Tool leads, up to 15 mm as a bundle, run through the middle of a robot wrist. They need a fixed lining that keeps them off the gears and reducer turning round them.

All positions are along the roll axis from the wrist centre. The wrist casting offers a Ø22.5 bore from x = 10 to 16, with a flat face at 16 that looks forward. The first gear sits on the reducer's hollow input shaft, and both start at x = 18.9; from there on the reducer's bore is 25 mm. The gear's teeth reach back to x = 16.7, but only outside Ø32. At x = 71 to 78 a lip seal for a 24 mm shaft, mounted in the tool flange, turns round the lining at up to 1,000°/s. The flange ends at x = 78.

Coolant reaches both ends, grease the outside between them. The part is held at its rear end only. 1,000 a year.

Held at one end and sealed at the other, this tube must stand true over 60 mm, because only 0.5 mm separates it from the reducer's bore. A press fit 6 mm long would not guarantee that alone. I add a Ø30 collar, 2 mm thick, which is pressed home against the casting's flat face and squares the tube up. It ends at x = 18, 0.9 mm short of the gear and its shaft, and clears the teeth by 1.5 mm. Coolant reaches this end too, so the tube is pressed in with retaining compound, which seals the joint.

The outside is Ø24 up to x = 78, for the seal. The bore is 20 mm, which leaves a 2 mm wall, and about 1.3 mm at the pressed end.

It is turned and drilled from stainless 303 bar, which cuts easily and doesn't rust under the lip. At 1,000°/s the lip rubs at only π × 24 mm × 2.8 rev/s = 0.2 m/s, but seal makers ask for about 45 HRC even at low speed, and more where dirty coolant gets in. 303 bar has 25 HRC at most, and turning leaves a fine spiral that can pump fluid under the lip. Bare, the tube would be too soft and too rough there. So x = 70 to 78 is turned to Ø23.94, hard-chromed and ground to Ø24 without feed, which leaves 0.03 mm of chrome at over 60 HRC and no spiral. The rest is masked, so that the pressed end keeps its size.

The edges are broken by 0.3 mm. At the front that leaves Ø23.4, while the seal's free lip is about 23 mm and could catch as the flange is pushed on. A longer bevel would cut into the seal's track, so the seal is slid on over a smooth fitting cone that plugs into the bore, swells to Ø24 and is drawn out forward afterwards.

CAD program (FreeCAD, mm):

```python
"""Wrist tube. Its z is the brief's x: along the roll axis, from the wrist centre forward."""

import FreeCAD as App
import Part
from FreeCAD import Vector

SLOT_X = 10
SPIGOT_X = 78
WRIST_BORE = 20
PRESS = 0.03
J6_SEAL = (24, 35, 7)
GEAR_FLOOR, WRIST_TUBE_END, WRIST_TUBE_COLLAR = 16, 22.5, 30

# Finished sizes. Under the seal, from z = 70 to 78, the outside is hard chrome 0.03 thick, ground without feed.
edge = 0.3
end = (WRIST_TUBE_END + PRESS) / 2
collar = WRIST_TUBE_COLLAR / 2
seal = J6_SEAL[0] / 2
bore = WRIST_BORE / 2

# Points (radius, z)
outside = [
    (end - edge, SLOT_X),
    (end, SLOT_X + edge),
    (end, GEAR_FLOOR),
    (collar - edge, GEAR_FLOOR),
    (collar, GEAR_FLOOR + edge),
    (collar, GEAR_FLOOR + 2 - edge),
    (collar - edge, GEAR_FLOOR + 2),
    (seal, GEAR_FLOOR + 2),
    (seal, SPIGOT_X - edge),
    (seal - edge, SPIGOT_X),
]
inside = [
    (bore + edge, SLOT_X),
    (bore, SLOT_X + edge),
    (bore, SPIGOT_X - edge),
    (bore + edge, SPIGOT_X),
]

points = [Vector(r, 0, z) for r, z in outside + inside[::-1]]
profile = Part.Face(Part.makePolygon(points + points[:1]))
piece = profile.revolve(Vector(0, 0, 0), Vector(0, 0, 1), 360)

result = piece
Part.show(result)
```
